This panel closes the back of a benchtop robot's base and carries its connections. 300 a year; indoors. Positions are (x, z) in mm: x from the middle, seen from the front, z above the bench.
- Opening to close: x ±322, z 12 to 127.
- M4 threads in the base sides at (±302, 20), (±302, 75), (±316, 121.5).
- Fan 80 mm, blowing out, at (0, 66), threaded M4 on a 71.5 square; fingers kept out.
- Mains inlet, body 28.6 × 32.6, at (250, 62), screws ±20 in x. Nine-pole D socket at (-150, 88), screws ±12.5.
- Unions M12 at (-240, 88) and M8 at (-200, 88); cable gland M12 at (195, 78); M4 earth screw at (288, 98).
- Three sheet decks, underside at z 123.25, slide out rearward over the panel: 160 wide at x 0, 129 wide at x ±244.75. Each has a flange outside, held by M3 screws at ±40 from its middle, z 114.

Everything here is a hole in one flat plate, so I cut it by laser from DC01 steel, tap it and powder-coat it. No tool is needed at 300 a year. Before coating, plugs go into the ten M3 threads and the holes for the unions and the gland, and a 10 mm dot covers the inner face round the earth screw's hole. Powder would choke the threads and keep the earth lug off the steel, and this panel carries the mains inlet.

Thickness comes from the threads. The inlet, the socket and the decks' flanges all need M3 screws that are driven from outside. In 3 mm steel an M3 thread has six turns, so these need no nuts behind the panel.

Over the fan I leave nine slots, 4 mm wide at 8 mm pitch, cut to the outline of a circle. They open about 2160 mm² and keep fingers out, and the grille costs no extra part.

The top edge is cut down to 121.5 mm where the decks pass, which leaves 1.75 mm under them and 1 mm at each side. Beside these notches the panel stays full height, so the upper corner screws have metal around them. The unions and the gland get 0.2 mm on their threads.

The model, in CadQuery:

```python
"""Rear panel."""

import math
import cadquery as cq


def both(v):
    return (-v, v)


def grid(us, vs):
    return [(u, v) for u in us for v in vs]


def row(first, pitch, count):
    return [first + k * pitch for k in range(count)]


CLEAR = {2: 2.4, 2.5: 2.9, 3: 3.4, 4: 4.5, 5: 5.5, 6: 6.6, 8: 9}
DSUB_HOLES = both(12.5)
DSUB_CUT_OUT = (20.5, 11.4)
BASE_HALF = 322
DECK_TOP = 127
FOOT_H = 12
SIDE_PORTS = [(20, 20), (20, 75), (6, 121.5)]
DECK_WIDE, DECK_NARROW, DECK_X, DECK_SCREW_Z, DECK_SCREW_X = 160, 129, 244.75, 114, both(40)
DECK_SILL = 121.5
REAR_T = 3
INLET_AT, INLET_HOLES, FAN_AT, FAN_HOLES = (250, 62), grid(both(20), [0]), (0, 66), grid(both(35.75), both(35.75))
AIR_AT, AIR_OUT_AT, SERIAL_AT, GLAND_AT, REAR_EARTH_AT = (-240, 88), (-200, 88), (-150, 88), (195, 78), (288, 98)


def moved(spots, du, dv):
    return [(u + du, v + dv) for u, v in spots]


def along_y(y):
    """The XZ plane from which a sketch is extruded toward -y."""
    return cq.Workplane("XZ", origin=(0, y, 0))


def circles(spots, d):
    return along_y(REAR_T).pushPoints(spots).circle(d / 2).extrude(REAR_T)


def d_shell(at, size):
    """The outline of a D-sub shell, with sides of 10 degrees."""
    top, h = size[0] / 2 + 0.4, size[1]
    bottom = top - h * math.tan(math.radians(10))
    corners = [(bottom, -h / 2), (top, h / 2), (-top, h / 2), (-bottom, -h / 2)]
    return along_y(REAR_T).polyline(moved(corners, *at)).close().extrude(REAR_T).edges("|Y").fillet(2)


REAR_SCREWS = [(hand * (BASE_HALF - x), z) for hand in both(1) for x, z in SIDE_PORTS]
DECK_PLACES = [(-DECK_X, DECK_NARROW), (0, DECK_WIDE), (DECK_X, DECK_NARROW)]
DECK_SCREWS = [(x + dx, DECK_SCREW_Z) for x, _ in DECK_PLACES for dx in DECK_SCREW_X]

panel = (
    along_y(REAR_T)
    .center(0, (FOOT_H + DECK_TOP) / 2)
    .rect(2 * BASE_HALF, DECK_TOP - FOOT_H)
    .extrude(REAR_T)
    .edges("|Y")
    .fillet(1)
)
panel = panel.cut(circles(REAR_SCREWS + moved(FAN_HOLES, *FAN_AT) + [REAR_EARTH_AT], CLEAR[4]))

for x, width in DECK_PLACES:  # the decks slide out over it
    panel = panel.cut(
        along_y(REAR_T)
        .center(x, (DECK_SILL + DECK_TOP) / 2)
        .rect(width + 2, DECK_TOP - DECK_SILL)
        .extrude(REAR_T)
    )

panel = panel.cut(circles([AIR_OUT_AT], 8.2)).cut(circles([AIR_AT, GLAND_AT], 12.2))
panel = panel.cut(along_y(REAR_T).center(*INLET_AT).rect(29, 33).extrude(REAR_T).edges("|Y").fillet(2))
panel = panel.cut(d_shell(SERIAL_AT, DSUB_CUT_OUT))

for dz in row(-32, 8, 9):
    length = 2 * round(math.sqrt(36**2 - dz**2))
    panel = panel.cut(
        along_y(REAR_T).center(FAN_AT[0], FAN_AT[1] + dz).slot2D(length + 4, 4).extrude(REAR_T)
    )

panel = panel.cut(
    circles(DECK_SCREWS + moved(INLET_HOLES, *INLET_AT) + [(SERIAL_AT[0] + x, SERIAL_AT[1]) for x in DSUB_HOLES], 3)
)

result = panel
```
